Motors leave us with a ground shaft end and a fitted key, and both must reach the customer without dents or rust from handling. Design a reusable cover that goes on and comes off by hand and doesn't fall off in the box.

Distances run from the shaft's tip. The shaft is 19.0 mm in diameter for 40 mm, then steps up to a 24 mm shoulder. The motor's face stands at 42 mm. The key is 6 mm wide, lies from 4 to 36 mm, and its top is 12 mm from the axis. The cover should protect the shoulder too, and must not scratch the fit. Loads are knocks in transport. We ship 2,000 a year.

Soft LDPE cannot mark a ground fit and stretches enough to grip it. The cap is injection-moulded with a 0.8 mm wall, in a plain two-plate mould, gated in a dimple at the tip.

A sleeve that gripped all round would be hard to pull off. Instead the bore is 19.05 mm, widening toward the mouth, and three ribs 1.4 mm wide do the holding. They stand at a diameter of 18.3 mm at the shaft's tip, so each bites 0.35 mm, and a 1.9 mm ramp leads them on. Ahead of the tip the ribs step inward and stop on the shaft's end, which leaves 3.7 mm of air behind the cap's nose for knocks.

A ridge along one side clears the key by 0.2 mm on each flank and 0.4 mm on top. The mouth widens into a hollow collar, 30 mm across, that covers the shoulder and ends 0.2 mm before the motor's face.

CAD program (CadQuery, mm):

```python
"""Shaft cap.

z runs toward the motor: the shaft's tip lies at -44.5 and the motor's face at -2.5. The key is on the +y side.
"""

import math
import cadquery as cq

SPIGOT_H = 2.5
END_L = 40
SEAT_PROUD = 2
CAP_TIP_Z, CAP_MOUTH_Z, CAP_BORE, CAP_WALL, CAP_DRAFT = -49, -2.7, 19.05, 0.8, 0.55
CAP_COLLAR_D, CAP_COLLAR_T, CAP_BLEND = 30, 2.7, 1.2  # the collar is hollow, and covers the shaft's shoulder
DIMPLE_D, DIMPLE_H, GATE_D = 4, 0.15, 1.2  # round the gate in the tip
RIDGE_Z, RIDGE_W, RIDGE_TOP = -44, 8, 13.2
GRIP_D, GRIP_W, GRIP_L, GRIP_RAMP, GRIP_DRAFT = 18.3, 1.4, 26, 4, 0.5  # three ribs grip the shaft
CAP_STOP_D = 15  # and stop on its end
SEAT_Z = -SPIGOT_H - SEAT_PROUD
SHAFT_Z = SEAT_Z - END_L


def tan(angle):
    return math.tan(math.radians(angle))


def section(points, corners=()):
    """Half a section through the axis from (radius, z) points; corners are (index, radius) to round."""
    half = cq.Sketch().polygon([*points, points[0]])
    for index, radius in corners:
        half = half.reset().vertices(cq.selectors.NearestToPointSelector((*points[index], 0))).fillet(radius)
    return cq.Workplane("XZ").placeSketch(half.reset())


def cap_room(wall):
    """The shaft cap's inside, or with its wall the outside: a tapered sleeve, a ridge over the key, and the collar."""
    less = CAP_WALL - wall
    tip, collar = CAP_TIP_Z + less, CAP_COLLAR_D / 2 - less
    radius, collar_z = CAP_BORE / 2 + wall, CAP_MOUTH_Z - CAP_COLLAR_T + less
    sleeve = section([(0, tip), (radius, tip), (radius + (collar_z - tip) * tan(CAP_DRAFT), collar_z), (collar - 0.1, collar_z),
                      (collar, CAP_MOUTH_Z), (0, CAP_MOUTH_Z)],
                     [(1, 1 + wall), (2, CAP_BLEND + less), (3, 0.3 + wall)]).revolve(360, (0, 0, 0), (0, 1, 0))
    width, height = RIDGE_W - 2 * less, RIDGE_TOP - less
    ridge = (
        cq.Workplane("XY", origin=(0, height / 2, RIDGE_Z + less))
        .placeSketch(cq.Sketch().rect(width, height).vertices().fillet(0.2 + wall / 2).reset())
        .extrude(CAP_MOUTH_Z - RIDGE_Z - less, taper=-CAP_DRAFT)
    )
    return sleeve.union(ridge)


def cap_core():
    """The cap's inside with its ribs, which a ramp leads onto the shaft."""
    floor, grip, stop, wall = CAP_TIP_Z + CAP_WALL, GRIP_D / 2, CAP_STOP_D / 2, CAP_BORE / 2 + CAP_WALL
    rib = section([(wall, floor), (stop, floor), (stop + 0.1, SHAFT_Z), (grip, SHAFT_Z), (grip + GRIP_L * tan(GRIP_DRAFT), SHAFT_Z + GRIP_L),
                   (wall, SHAFT_Z + GRIP_L + GRIP_RAMP)]).extrude(GRIP_W, both=True)
    rib = rib.intersect(
        cq.Workplane("XY", origin=(0, 0, floor)).rect(CAP_COLLAR_D, GRIP_W).extrude(END_L, taper=GRIP_DRAFT)
    )
    core = cap_room(0)
    for angle in (30, 150, 270):
        core = core.cut(rib.rotate((0, 0, 0), (0, 0, 1), angle))
    return core


dimple = section([(GATE_D / 2, CAP_TIP_Z), (GATE_D / 2 + DIMPLE_H, CAP_TIP_Z + DIMPLE_H),
                  (DIMPLE_D / 2, CAP_TIP_Z)]).revolve(360, (0, 0, 0), (0, 1, 0))

result = cap_room(CAP_WALL).cut(cap_core()).cut(dimple)
```
